- Transmits a toy motor's torque to a gear on the wheel axle, running dry and open at up to 5,500 rpm.
- Datum: the front face of the motor can.
- Motor shaft: 2 mm, plain, ending at 10 mm. A support around it reaches out to 2.5 mm.
- Mating gear: 58 teeth, module 0.5, pressure angle 20°, teeth between 7 and 9 mm. It may be fitted 2 mm off its place and floats 0.5 mm each way.
- Centre distance: 17.2 mm nominal, 17.0 to 17.4 mm in practice.
- Ratio wanted: 5.8 to 1.
- A side plate stands at 22.5 mm.
- Worst torque: wheels forced until they skid, 22 / 5.8 = 3.8 mN m.
- It is pushed on by hand or in a simple press, with no measuring.
- Needed: 20,000 a year.

A ratio of 5.8 against 58 teeth means 10 teeth. So few would be badly undercut, so the profile is shifted outward by 0.3 module; the tips reach 6.3 mm diameter. The teeth carry 3.8 / 2.5 = 1.5 N, which suits moulded acetal running dry.

It is 12 mm long and starts 4.5 mm from the can. That leaves 2.5 mm before the gear's teeth, just enough for 2 mm of misplacement and 0.5 mm of float, and more on the far side.

The bore is blind and 5.5 mm deep. The shaft bottoms on a 1.2 mm web, so fitting needs no gauge. Five ribs stand at 1.9 mm diameter and grip the 2 mm shaft, with flutes between them for the displaced plastic. Each flute lies under a tooth, where the wall is thickest.

Beyond the web the free end is cored out to 1.8 mm, which keeps the section even as the plastic cools.

CAD program (CadQuery, mm):

```python
"""Pinion. Its end toward the motor lies on z = 0; each flute lies under a tooth."""

import math
import cadquery as cq

MODULE = 0.5
PRESSURE_ANGLE = 20
DEDENDUM = 1.35  # modules
PINION_THINNING = 0.03
PINION_TEETH = 10
PINION_SHIFT = 0.3  # against undercut
ROOT_R = 0.3 * MODULE
PINION_W = 12  # so wide that the gear may sit 2 off its place
PINION_X = 28  # the pinion's free end
PINION_WEB, PINION_CORE = 1.2, 1.8  # the motor's shaft bottoms on the web, and the free end is cored out
DRAFT = 1
AXLE_D = 2
RIB_BORE, FLUTE_BORE, FLUTE_D, FLUTES = AXLE_D - 0.1, AXLE_D + 0.1, 0.6, 5  # the pinion grips the motor's plain shaft with ribs
LEAD_IN = 0.3
MOTOR_X = 11.5  # front of the can
MOTOR_SHAFT_OUT = 10


def polar(radius, angle):
    return radius * math.cos(math.radians(angle)), radius * math.sin(math.radians(angle))


def tooth_gap(teeth, shift, thinning, width_z):
    """The gap between two involute teeth, on +x, open past their tips."""
    pitch = MODULE * teeth / 2
    base = pitch * math.cos(math.radians(PRESSURE_ANGLE))
    outer, root = tip_radius(teeth, shift) + MODULE / 10, pitch - MODULE * (DEDENDUM - shift)
    width = MODULE * (math.pi / 2 - 2 * shift * math.tan(math.radians(PRESSURE_ANGLE))) + thinning

    def involute(radius):
        angle = math.acos(min(base / radius, 1))
        return math.tan(angle) - angle

    def flank(radius):
        return polar(radius, math.degrees(width / (2 * pitch) + involute(radius) - involute(pitch)))

    upper = [flank(base + (outer - base) * (k / 5) ** 1.5) for k in range(6)]
    lower = [(x, -y) for x, y in reversed(upper)]
    x, y = flank(root)
    return (
        cq.Workplane("XY")
        .moveTo(x, y)
        .lineTo(*upper[0])
        .spline(upper[1:], includeCurrent=True)
        .lineTo(outer + MODULE, 0)
        .lineTo(*lower[0])
        .spline(lower[1:], includeCurrent=True)
        .lineTo(x, -y)
        .threePointArc((root, 0), (x, y))
        .close()
        .extrude(width_z)
        .edges("|Z")
        .edges("<X")
        .fillet(ROOT_R)
    )


def tip_radius(teeth, shift):
    return MODULE * (teeth / 2 + 1 + shift)


def ribbed_bore(depth):
    """A blind bore for a 2 mm shaft, with its mouth at z = 0. The ribs take the interference and flow into the flutes."""
    r = RIB_BORE / 2
    flutes = (
        cq.Workplane("XY")
        .polarArray((FLUTE_BORE - FLUTE_D) / 2, 0, 360, FLUTES)
        .circle(FLUTE_D / 2)
        .extrude(depth)
    )
    lead_in = cq.Workplane(obj=cq.Solid.makeCone(r + LEAD_IN, r - LEAD_IN, 2 * LEAD_IN))
    return cq.Workplane("XY").circle(r).extrude(depth).union(flutes).union(lead_in)


def spur_gear(teeth, width, shift, thinning):
    """A tooth lies on +x and the flat face on z = 0."""
    gap = tooth_gap(teeth, shift, thinning, width)
    gear = cq.Workplane("XY").circle(tip_radius(teeth, shift)).extrude(width)
    for k in range(teeth):
        gear = gear.cut(gap.rotate((0, 0, 0), (0, 0, 1), (k + 0.5) * 360 / teeth))
    return gear


PINION_BORE_L = MOTOR_X + MOTOR_SHAFT_OUT - (PINION_X - PINION_W)

cored = PINION_W - PINION_BORE_L - PINION_WEB
core = cq.Workplane(
    obj=cq.Solid.makeCone(
        PINION_CORE / 2 - cored * math.tan(math.radians(DRAFT)),
        PINION_CORE / 2,
        cored,
        pnt=cq.Vector(0, 0, PINION_W - cored),
    )
)

result = (
    spur_gear(PINION_TEETH, PINION_W, PINION_SHIFT, PINION_THINNING)
    .cut(ribbed_bore(PINION_BORE_L))
    .cut(core)
)
```
